- Pivot for a small plastic card latch in a plastic holder, both PC-ABS; pushed in from above.
- It must turn with the latch and run freely in the holder.
- Bores, by depth below the latch's top face (mm):
  - latch: recess Ø4.2 to 1.0, then Ø2.8 to 2.2
  - holder's ear: Ø2.9, from 2.4 to 5.0
  - latch's barrel: Ø2.62 ± 0.04, from 5.2 to 27.9
  - holder's boss: Ø2.7, from 28, open below
- Nothing may stand above the top face.
- Load: 30 N along the axis, 21 mm to one side of it, which puts 27 N sideways on ear and boss.
- Server air up to 50 °C.
- Quantity: 120,000 a year.

Only the top 7 mm of the barrel needs to grip, so the pin is stepped. A 2.5 mm shank slides through the barrel and runs in the boss. Above it, a 2.7 mm knurl bites into the 2.62 mm bore, and the same diameter runs in the ear with 0.1 mm a side. A short cone leads the knurl in.

If the shank bends freely between knurl and boss, it sees 27 × 15.8 / 1.53 = 280 MPa. Bolt steel 23MnB4, hardened to class 10.9, is far above that.

The pin is cold headed from wire, which suits 120,000 a year. The 3.8 × 1 mm head uses about 2 mm of 2.7 mm wire, so one blow forms it, and it lies flush in its recess. The length of 32.5 mm puts 4.5 mm into the boss. The blackened pin is fitted dry, because oil can crack stressed PC-ABS.

The part in CadQuery (millimetres):

```python
"""Pin."""

import cadquery as cq

WALL = 2.2
PLAY = 0.1
HOLDER_H = 33
EAR_Z = 28
HEAD_D, HEAD_H = 3.8, 1
PIN_D = 2.5
PIN_L = 32.5
KNURL_D = 2.7
KNURL_L = 7
SECTOR_Z = (EAR_Z - 2 * PLAY - WALL, EAR_Z - 2 * PLAY)
KNURL_Z = SECTOR_Z[1] - KNURL_L - (HOLDER_H - PIN_L)  # from the pin's tip


def pin_profile():
    """(radius, z) from the tip round to the top of the head. A cone leads the knurl into the latch's barrel."""
    r, crest, head, under = PIN_D / 2, KNURL_D / 2, HEAD_D / 2, PIN_L - HEAD_H
    return [(0, 0), (r - 0.25, 0), (r, 0.6), (r, KNURL_Z - 0.4), (crest, KNURL_Z), (crest, under),
            (head, under), (head, PIN_L - 0.25), (head - 0.25, PIN_L), (0, PIN_L)]


pin = (
    cq.Workplane("XZ")
    .polyline(pin_profile())
    .close()
    .revolve(360, (0, 0, 0), (0, 1, 0))
)

result = pin
```
